In a robot's gripper, each plastic finger is held between two pieces, which also join it to its two swinging links. Design the front piece of the right-hand finger.

Origin: the inner link's pin; x away from the other finger, y up. Both pins are M4 screws, at (0, 0) and (22, 11). The finger reaches from x −15 to 0.5 and hangs down from about y −8. It is fixed by two M2 screws at (−7, −12) and (−7, −29), which enter from the front; their heads must not stand out. The finger has a recess 2.5 mm deep for this piece.

The other finger presses at y −61. With a stalled servo that is 75 N when the fingers are shut, and 149 N through an object that holds them 95 mm apart, where the links stand at 60° to the finger. This piece takes half. Its links swing at up to 270°/s, and it is wiped clean in use. 2,000 a year.

A flat plate covers all four holes, so it is laser-cut, countersunk and deburred. Its outline is also chamfered by 0.3 mm on both faces: left sharp, the edges could cut a hand that wipes the piece or meets it on the move. The finger's recess sets the thickness at 2.5 mm.

The shape follows the load. A bar 8.5 mm wide runs down the finger to y −46, past both screws, and an arm reaches up to the outer pin, ending in a 7 mm radius. The top corner toward the other finger gets a 12 mm radius, and the bar's end 2.5 mm.

The bar is weakest at the upper screw. There half of 149 N acts on a lever of 61 − 12 = 49 mm, which makes 3.65 Nm. Even if the Ø5.5 countersink went right through, the chamfered bar's section modulus would be 21.2 mm³ and the stress 172 MPa. That is far below what 7075-T6 bears.

The pin holes are Ø4.2, close on the M4 screws, since play here shows at the fingertip. The M2 holes are Ø2.4 with 90° countersinks on the front, which sink the heads.

CAD program (build123d, mm):

```python
"""Right carrier."""

from build123d import *

CLEAR = {2: 2.4, 2.5: 2.9, 3: 3.4, 4: 4.5, 6: 6.6}
CARRIER = 2.5
KNUCKLE = (22, 11)
FINGER_BAR, FINGER_BAR_X, FINGER_BAR_END, FINGER_SCREWS = 8.5, -7, -46, (-12, -29)  # from the inner knuckle pin
COUNTERSINK = 5.5
EDGE_BREAK = 0.3  # round the outline on both faces, so that it can't cut a hand
FLIP = Rot(180, 0, 0)


def carrier_outline(grow=0):
    """From the inner knuckle pin: an arm up to the outer pin, and a bar down along the finger."""
    half = FINGER_BAR / 2
    with BuildSketch() as sketch:
        with BuildLine():
            end = CenterArc(KNUCKLE, 7, -63.5, 180)
            Polyline(end @ 1, (FINGER_BAR_X - half, 2.2), (FINGER_BAR_X - half, FINGER_BAR_END), (FINGER_BAR_X + half, FINGER_BAR_END), (FINGER_BAR_X + half, -9.2), end @ 0)
        make_face()
        fillet(sketch.vertices().sort_by_distance((FINGER_BAR_X - half, 2.2, 0))[0], 12)
        fillet(sketch.vertices().group_by(Axis.Y)[0], 2.5)
        if grow:
            offset(amount=grow)
    return sketch.sketch


screw_hole = CLEAR[2]
countersunk_z = CARRIER

with BuildPart() as part:
    extrude(carrier_outline(), CARRIER, dir=(0, 0, 1))
    chamfer(part.edges().group_by(Axis.Z)[0] + part.edges().group_by(Axis.Z)[-1], EDGE_BREAK)
    with Locations((0, 0), KNUCKLE):
        Hole(2.1)
    for y in FINGER_SCREWS:
        with Locations(Pos(FINGER_BAR_X, y, countersunk_z or 0) * (Pos() if countersunk_z else FLIP)):
            Hole(screw_hole / 2) if countersunk_z is None else CounterSinkHole(screw_hole / 2, COUNTERSINK / 2, counter_sink_angle=90)

result = part.part
```
